Owners of a small quadcopter lift this cover by hand to reach the plugs on the flight board. 100,000 are needed a year, in a bright colour. Sizes are in mm from the point midway between the rotors, with z from the floor and the nose toward -y.

- It rests on a deck at z 21.3 and covers a hatch from y -22 to 14. The deck ends at y 19, but a strip 9.9 wide in its middle runs on to y 23. The hatch is 10 wide at its front end, 24.8 in the middle and 23.6 at its rear end.
- At y = 0 the hatch has side notches 5.4 long, out to x ±13.4, with ledges whose underside is at z 19.
- Below these notches the flight board's edges are at x ±11.5, from z 17.6 to 18.4. The plate under the board reaches x ±12.6, with its top at z 17.3.
- Two ribs on the deck, 1.4 wide at x ±10.1, run back to y -21.4 and up to z 23.5.
- An antenna wire under it reaches z 23.7.
- Blades sweep 56 mm circles about x, y = ±29, from z 29.7 up.
- It must fit one way only and stay on in flight and in a 0.3 m drop.

A domed shell 1 mm thick is stiff enough to handle and still gives when squeezed, which is how it comes off. It is 45 long and 31 wide. The crown reaches z 29.9 on the centreline, between the rotor discs, and the dome stays below z 28 where blades pass over it.

Two hooks, 5 wide and 1 thick, reach 0.5 under the ledges. Their upper faces slope slightly, so they draw the rim down onto the deck. Squeezing the sides pulls them clear.

Four lugs stand 0.1 inside the ends of the hatch and locate the cover. The front pair is at x ±3.8 and the rear pair at ±7. Turned round, the front pair would land behind the hatch's rear end and hold the cover up. Notches 1.7 wide clear the two deck ribs.

ABS is injection moulded and sprayed. The hook barbs need one slide on each side of the mould. A solid root on each hook would make the rim 3.2 thick where the shell is 1, and the painted side would sink there. So two slots run from each hook's tip up through the root to the inside of the dome. They are 1.4 wide at the dome, where they leave three ribs 0.7 thick, and widen to 1.6 at the tip, so that the mould's core draws out of them.

The model, in CadQuery:

```python
"""Canopy."""

import math
import cadquery as cq

WALL = 1
DRAFT = 1
PLAY, LEAD_IN = 0.1, 0.3
HUMP_Z = 19
DECK_Z = 21.3
CANOPY_ROWS = ((-25.6, 9.6, 0.9, 0, 7.5), (-24, 11.5, 2.3, 0.2, 7.7), (-21.5, 13, 3.6, 0.6, 8), (-18, 13.9, 4.7, 1.1, 8.3), (-14, 14.6, 5.4, 1.6, 8.5),
               (-9, 15.2, 5.9, 2.1, 8.6), (-4, 15.5, 6.1, 2.4, 8.6), (1, 15.5, 6, 2.6, 8.4), (6, 15.4, 5.7, 2.6, 8.1), (11, 15, 4.9, 2.6, 7.8),
               (15, 14.1, 3.7, 2.3, 7.5), (18, 12.7, 2.3, 1.5, 7.2), (19.8, 10.8, 0.9, 0.4, 7))
SHOULDER_POWER = 2.6
CANOPY_STEPS = [0, 2, 3.7, 5.7, 7.7, 9.5, 10.9, 12.6, 15, 18, 21, 23.4, 25.1, 26.5, 28.3, 30.3, 32.3, 34, 36]  # spacing of a section's points
HOOK_WIDTH, HOOK_BARB, HOOK_RAMP, HOOK_NOSE = 5, 0.5, 0.15, 1.6
HOOK_SLOT = 1.4  # two slots part a hook into three thin ribs, so that the painted side doesn't sink over its root
HATCH_X = 13.4
HATCH_Y = (-22, 14)
LUG_XS, LUG_WIDTH, LUG_DEPTH = (3.8, 7), 2.2, 1.2  # lugs of the canopy stand against both ends of the hatch, and let it on one way only
RIB_X = 10.1
RIB_WIDTH = 1.4
RIB_END_Y = -21.4
RIB_REACH = 10


def rib(x, y, length, thick, z0, z1):
    """A drafted rib along x that is length by thick at z1 and wider at z0."""
    grow = 2 * abs(z1 - z0) * math.tan(math.radians(DRAFT * 0.6))
    return (
        cq.Workplane("XY", origin=(x, y, z0))
        .rect(length + grow, thick + grow)
        .workplane(offset=z1 - z0)
        .rect(length, thick)
        .loft(ruled=True)
    )


def canopy_section(row, inset, below):
    """The outline across the canopy: two shoulders and the raised band between them."""
    y, half, shoulder, rise, band = row
    half, shoulder = half - inset[0], shoulder - inset[1]
    band = min(band, 0.58 * half)
    points = [(half, 0)]
    for turn in (12, 28, 45):
        t = math.radians(turn)
        points.append((half * math.cos(t) ** (2 / SHOULDER_POWER) - 0.05 * shoulder * math.sin(t), shoulder * math.sin(t) ** (2 / SHOULDER_POWER)))
    start = points[-1][0]
    for x, lift in (((start + band) / 2, 0), (band, 0.04), (0.85 * band, 0.3), (0.66 * band, 0.66), (0.36 * band, 0.92), (0, 1)):
        points.append((x, shoulder * (1 - (x / half) ** SHOULDER_POWER) ** (1 / SHOULDER_POWER) + rise * lift))
    points += [(-x, z) for x, z in reversed(points[:-1])]
    lean, climb = (points[0][0] - points[1][0]) / 3, points[1][1] / 2
    section = cq.Workplane("XZ", origin=(0, y, 0)).spline(
        [(x, DECK_Z + z) for x, z in points],
        tangents=[(-lean, climb), (-lean, -climb)],
        parameters=CANOPY_STEPS,
        scale=False,
    )
    if below:
        section = section.lineTo(-half, DECK_Z - below).lineTo(half, DECK_Z - below)
    return section.close().val()


def canopy_skin(inset=0):
    """The dome; with an inset, the room under it."""
    rows, sections = CANOPY_ROWS[1:-1] if inset else CANOPY_ROWS, []
    for row in rows:
        k = CANOPY_ROWS.index(row)
        a, b = CANOPY_ROWS[max(k - 1, 0)], CANOPY_ROWS[min(k + 1, len(CANOPY_ROWS) - 1)]
        slopes = (b[1] - a[1]) / (b[0] - a[0]), (b[2] + b[3] - a[2] - a[3]) / (b[0] - a[0])
        sections.append(canopy_section(row, [inset * 1.08 * math.hypot(1, s) for s in slopes], inset))
    return cq.Workplane(obj=cq.Solid.makeLoft(sections))


def hook_profile():
    """A hook of the canopy, across the craft: its ramp bears on the ledge and draws the rim down, and a squeeze on the sides frees it."""
    face, catch = HATCH_X - PLAY, HUMP_Z + 0.04
    back, barb = face - WALL, HATCH_X + HOOK_BARB
    return [(back, catch - HOOK_NOSE), (face - 0.2, catch - HOOK_NOSE), (barb, catch - HOOK_RAMP - 0.2), (barb, catch - HOOK_RAMP), (face, catch), (face, DECK_Z), (barb + 1.1, DECK_Z),
            (barb + 0.4, DECK_Z + 2), (back - 0.15, DECK_Z + 4)]


def canopy_hooks():
    """Both hooks, with drafted slots that are open at the tip."""
    hooks = (
        cq.Workplane("XZ")
        .polyline(hook_profile())
        .close()
        .extrude(HOOK_WIDTH / 2, both=True)
        .mirror("YZ", union=True)
    )
    slot_y = (HOOK_WIDTH + HOOK_SLOT) / 6  # makes the three ribs equal at the dome
    for y in (-slot_y, slot_y):
        hooks = hooks.cut(rib(0, y, 3 * HATCH_X, HOOK_SLOT, HUMP_Z - 2, DECK_Z + 5))
    return hooks


def canopy_lugs():
    """Two lugs at each end of the hatch, with a lead-in."""
    lugs = cq.Workplane("XY")
    for x, end, way in zip(LUG_XS, HATCH_Y, (1, -1)):
        lug = rib(x, end + way * (PLAY + WALL / 2), LUG_WIDTH, WALL, DECK_Z + 9, DECK_Z - LUG_DEPTH)
        lugs = lugs.union(lug.mirror("YZ", union=True))
    lugs = lugs.edges("|X").edges("<Z").chamfer(LEAD_IN)
    below = cq.Workplane("XY", origin=(0, 0, DECK_Z - 1)).box(2 * HATCH_X, -2.2 * HATCH_Y[0], 3)
    return lugs.intersect(canopy_skin(WALL / 2).union(below))


def make_canopy():
    # notches for the nose ribs
    notches = (
        cq.Workplane("XY", origin=(0, 0, DECK_Z - 1))
        .pushPoints([(sx * RIB_X, RIB_END_Y - RIB_REACH / 2) for sx in (1, -1)])
        .slot2D(RIB_REACH + 3 * PLAY, RIB_WIDTH + 3 * PLAY, 90)
        .extrude(8)
    )
    return (
        canopy_skin()
        .cut(canopy_skin(WALL))
        .union(canopy_hooks())
        .union(canopy_lugs())
        .cut(notches)
    )


result = make_canopy()
```
